Two of these parts, one each side, hold the nodding axis of a robot's head above its neck. Measure from the neck's upright axis and the level face they stand on. A level shaft, 8.05 mm in diameter, is pressed in 124.5 mm up. Its shoulder stops against the part's inner face, 25 mm from the neck's axis. Two M3 screws enter the neck 16 mm out, 11 mm to front and rear. Cables need a free 22 mm bore round the neck's axis.

On one of the two, a gear sector on the outer face is held by one M4 screw, 20 mm below the shaft. The head nods 14 degrees at most; just past that, its rubber stops must land on this part. Their faces are 27 mm above the shaft and 24 mm to front and rear when level. A 20 N sideways push acts 220 mm up, shared by the pair. We build 2,000 robots a year.

An upright web with one foot does this, and the same piece turned round serves the other side. The push gives 20 × 0.22 = 4.4 N m, or 2.2 N m for each part. On a section 32 × 3 mm, W is 48 mm³ and the stress 46 MPa, which mild steel bears easily. The 3 mm also gives the pressed shaft some length to hold on. That hole is cut by laser and then reamed to 8 mm, as a press fit needs a true bore.

The foot bends inward and ends 11 mm from the neck's axis, just at the edge of the cable bore.

Above the gear's screw the web widens to 64 mm, and its top edge lies 20 mm over the shaft. Its corners, rounded with R2, meet the rubber stops at about 14.6 degrees. So the web is the end stop as well. The gear's screw gets a press-in M4 nut in a 5.4 mm hole.

CAD program (CadQuery, mm):

```python
"""Yoke arm. The left one: x and y start at the neck's upright axis, and z at the floor under the robot, so the face that it stands on lies at z = 680.5."""

import math
import cadquery as cq

SIDES = (1, -1)  # left, right
THIN_WALL = 2.5
M3_CLEAR = 3.4
SLEEVE = [(35, 678), (36, 710), (43, 726)]  # radius, z
YOKE_SHEET = 3
CLINCH_NUTS = {2.5: (4.2, 6.3, 1.5), 3: (4.2, 6.3, 1.5), 4: (5.4, 7.9, 2)}
M4_CLINCH = CLINCH_NUTS[4][0]
BEARING_F688 = (8, 16, 5, 10.6)
NECK_BORE = 22
TILT_Z = 805
YOKE_X, YOKE_W, YOKE_Z, YOKE_SCREWS = 25, 32, SLEEVE[0][1] + THIN_WALL, (16, 11)
YOKE_TOP = (32, 20)
SECTOR_SCREW = 20

YOKE_SEATS = [(a * YOKE_SCREWS[0], b * YOKE_SCREWS[1]) for a in SIDES for b in SIDES]


def both_sides(half):
    return [*half, *[(-u, v) for u, v in half[::-1]]]


low, (reach, rise) = YOKE_Z + 2 * YOKE_SHEET, YOKE_TOP
web = (
    cq.Workplane("YZ", origin=(YOKE_X, 0, 0))
    .polyline(both_sides([(YOKE_W / 2, low), (YOKE_W / 2, TILT_Z - rise), (reach, TILT_Z + rise / 2), (reach, TILT_Z + rise)]))
    .close()
    .extrude(YOKE_SHEET)
    .edges("|X")
    .filter(lambda e: e.Center().z > low + 1)
    .fillet(2)
    .pushPoints([(0, TILT_Z)])
    .circle(BEARING_F688[0] / 2)  # reamed
    .cutThruAll()
    .pushPoints([(0, TILT_Z - SECTOR_SCREW)])
    .circle(M4_CLINCH / 2)
    .cutThruAll()
)

# A flange bent from the web's lower edge on a radius of one thickness
bend_x = YOKE_X - YOKE_SHEET
inner, outer = YOKE_SHEET, 2 * YOKE_SHEET
diagonal = math.sqrt(0.5)
flange = (
    cq.Workplane("XZ")
    .moveTo(NECK_BORE / 2, low - inner)
    .lineTo(bend_x, low - inner)
    .threePointArc((bend_x + inner * diagonal, low - inner * diagonal), (bend_x + inner, low))
    .lineTo(bend_x + outer, low)
    .threePointArc((bend_x + outer * diagonal, low - outer * diagonal), (bend_x, low - outer))
    .lineTo(NECK_BORE / 2, low - outer)
    .close()
    .extrude(YOKE_W / 2, both=True)
)

screw_holes = (
    cq.Workplane("XY", origin=(0, 0, YOKE_Z))
    .pushPoints(YOKE_SEATS[:2])
    .circle(M3_CLEAR / 2)
    .extrude(YOKE_SHEET + 1)
)

result = web.union(flange).cut(screw_holes)
```
